A motor-driven slide needs a housing on its side for its electrics. The slide's flat wall offers two M3 threads, one above the other, 7.5 and 26 mm over its underside; take their line as datum. A motor starts 48.5 mm along, and twelve wires come from it. A home sensor, 21 mm wide over its screw ears and 6 mm deep, sits on the wall with its middle at 30.5 mm, and its lead is plugged in from below. Inside goes a circuit board of 45 x 28 mm on four 8 mm standoffs, M3 on 37 x 20 mm. A 15-way D-sub faces straight out from the slide; it needs an opening of 11 x 19.6 mm and has 4-40 screws 25 mm apart. Its cable may be tugged outward with 50 N. A table passes 35.5 mm above the slide's underside, and the housing may stand out 80 mm. It works indoors; 100 are needed each year.

The tug decides the material. The D-sub sits 26.5 mm from the fixing screws, so 50 N gives 1,325 N mm in the fixing tab. The tab is 28 mm high and 1.5 thick; less its two holes that is 167 MPa. 304 stainless bears about 205.

The box is one laser-cut, folded sheet: a long wall for the circuit board, a lid, an end wall for the D-sub, and the tab. It stands 72 mm out and is 37 mm wide and 32 high, which clears the table by 3.5 mm and the motor by 3 mm. The side toward the motor stays open for its wires, and the underside for the sensor's plug.

The D-sub's screw holes, 3.2 mm, have only 1.1 mm to the opening and 1.3 to the lower edge, less than the sheet's thickness. They are drilled after folding, not cut by laser.

CAD program (OpenSCAD, mm):

```openscad
// Connector box.
//
// x runs toward the motor from the long wall's outer face, which lies 8.5 beyond the line of the two fixing screws;
// y = 0 is the slide's wall, and the box stands out toward -y; z = 0 is the slide's underside.

$fn = 96;
eps = 0.01;

CLEAR_3 = 3.4;  // clearance hole
SEAM = 0.3;  // gap between folded edges; where two bends meet the corner is relieved
CHANNEL_H = 30.5;
CLINCH_Z = CHANNEL_H - 4.5;
BOX_T = 1.5;
BOX_L = 72;
BOX_W = 37;
BOX_H = 32;
BOX_LID_CORNER = 3;
TAB_L = 14;
TAB_Z0 = 3.5;
TAB_SCREW_X = -8.5;
TAB_SCREW_ZS = [7.5, CLINCH_Z];
PCB_Y = -25;
PCB_HOLES = [for (x = [-18.5, 18.5], y = [-10, 10]) [x, y]];
DSUB_X = 18;
DSUB_Z = 15.4;
DSUB_SPAN = 25;
DSUB_CUT = [11, 19.6];
DSUB_CUT_R = 2;
JACKPOST_HOLE = 3.2;

t = BOX_T;
clear = 2 * t + SEAM;

// Stands an x-z profile up at y and extrudes it toward -y.
module upright(y, depth) {
    translate([0, y, 0]) rotate([90, 0, 0]) linear_extrude(depth) children();
}

// A rectangle from its limits, with the two corners at x1 chamfered.
module chamfered(x0, x1, y0, y1, c) {
    xc = x1 - sign(x1 - x0) * c;
    polygon([[x0, y0], [xc, y0], [x1, y0 + c], [x1, y1 - c], [xc, y1], [x0, y1]]);
}

// The section of one bend: legs a and b, with their signs, run from the outer corner.
module fold(corner, a, b, t) {
    steps = $fn / 4;
    inner = [for (i = [0:steps]) let (w = 270 - 90 * i / steps) [2 * t + t * cos(w), 2 * t + t * sin(w)]];
    outer = [for (i = [0:steps]) let (w = 180 + 90 * i / steps) [2 * t + 2 * t * cos(w), 2 * t + 2 * t * sin(w)]];
    points = concat([[abs(a), 0], [abs(a), t]], inner, [[t, abs(b)], [0, abs(b)]], outer);
    polygon([for (p = points) corner + [sign(a) * p[0], sign(b) * p[1]]]);
}

module sheet() {
    // long wall, and the lid
    upright(-clear, BOX_L - 2 * clear) fold([0, BOX_H], 4 * t, -BOX_H, t);
    translate([0, 0, BOX_H - t]) linear_extrude(t)
        chamfered(clear, BOX_W - 1, t + 1 - BOX_L, -SEAM, BOX_LID_CORNER);

    // end wall
    linear_extrude(BOX_H - clear) fold([0, -BOX_L], 4 * t, 4 * t, t);
    translate([clear, -BOX_L, 0]) cube([BOX_W - clear, t, BOX_H]);

    // tab, which lies on the slide's wall
    translate([0, 0, TAB_Z0]) linear_extrude(BOX_H - clear - TAB_Z0) fold([t, 0], -4 * t, -4 * t, t);
    upright(0, t) difference() {
        chamfered(t - clear, -TAB_L, TAB_Z0, BOX_H - 0.5, 2);
        for (z = TAB_SCREW_ZS) translate([TAB_SCREW_X, z]) circle(d = CLEAR_3);
    }
}

difference() {
    sheet();

    // D-sub opening and its jackposts
    upright(-BOX_L + t + eps, t + 2 * eps) translate([DSUB_X, DSUB_Z]) {
        offset(r = DSUB_CUT_R) square(DSUB_CUT - 2 * [DSUB_CUT_R, DSUB_CUT_R], center = true);
        for (s = [-1, 1]) translate([0, s * DSUB_SPAN / 2]) circle(d = JACKPOST_HOLE);
    }

    // PCB screws in the long wall
    for (p = PCB_HOLES)
        translate([-eps, PCB_Y + p[0], BOX_H / 2 + p[1]]) rotate([0, 90, 0])
            cylinder(d = CLEAR_3, h = t + 2 * eps);
}
```
